- Carries the thrust of a 32 mm air piston out through the front cover to a coupling.
- All positions run forward from the piston's rear face.
- Piston: two halves and a magnet, 18.6 mm long together. The rear half is threaded M8 over the first 11.9 mm; the front half has an 8.1 mm bore and needs a shoulder to press on.
- Seal and bush: made for a 12 mm ground rod. With the piston fully back, the seal's last lip ends at 137.8 mm. A hard landing carries the rod 1 mm further back, and no thread or sharp edge may reach the lip even then.
- Coupling: a nut M10 x 1.25 from 147 to 163 mm, with a lock nut 5 mm thick behind it.
- Force: 804 N in use, with knocks of 3 kN both ways.
- The shop has no cylindrical grinding.

With no grinder in the shop, the running surface has to be bought finished. The rod is chromed bar ground to 12 f7, and only its ends are turned.

The rear end is reduced to 8 mm over 18.6 mm. The two piston halves are pulled against the step that this leaves, so pushing forces go through a face and not the thread. In a 3 kN pull, the M8 root carries 3,000 / 33 mm² = 91 MPa.

The front end has 20 mm of M10 x 1.25, enough for nut and lock nut, ahead of a relief 2 mm long and 8.2 mm across. A slim lead-in starts 138.6 mm from the rear face, just past the seal's last lip at rest. In a hard landing the lip meets only the start of this slope; the sharp step lies at 140 mm.

There are no spanner flats, because they would run through the seal. A collet holds the rod while the piston is screwed on. Total length is 162 mm.

The part in build123d (millimetres):

```python
"""Piston rod. Round all the way through the seal; a collet holds it while the piston is screwed on."""

from build123d import *

F7 = 0.03  # chromed rod is sold ground to f7, this much under its size
PISTON_HALF = 6.7
MAGNET_L = 5
MAGNET_PLAY = 0.2
ROD_D, ROD_L, ROD_LEAD_IN = 12, 162, (0.5, 1.4)
STUB_D = 8
ROD_THREAD, ROD_THREAD_L, ROD_RELIEF = (10, 1.25), 22, (8.2, 2)
MAGNET_ROOM = MAGNET_L + MAGNET_PLAY
PISTON_L = 2 * PISTON_HALF + MAGNET_ROOM


def step(d, start, end, lead=0.0, trail=0.0):
    """Points (radius, y) of one turned diameter, chamfered at its start and its end."""
    way = 1 if end > start else -1
    first = [(d / 2 - lead, start), (d / 2, start + way * abs(lead))] if lead else [(d / 2, start)]
    last = [(d / 2, end - way * abs(trail)), (d / 2 - trail, end)] if trail else [(d / 2, end)]
    return first + last


d, shoulder = ROD_D - F7, ROD_L - ROD_THREAD_L
with BuildPart() as rod:
    with BuildSketch():
        Polygon((0, 0), *step(STUB_D, 0, PISTON_L, 1), *step(d, PISTON_L, shoulder - ROD_LEAD_IN[1]), (d / 2 - ROD_LEAD_IN[0], shoulder),
                *step(ROD_RELIEF[0], shoulder, shoulder + ROD_RELIEF[1]),
                *step(ROD_THREAD[0], shoulder + ROD_RELIEF[1], ROD_L, 0, 1), (0, ROD_L), align=None)
    revolve(axis=Axis.Y)

result = rod.part
```
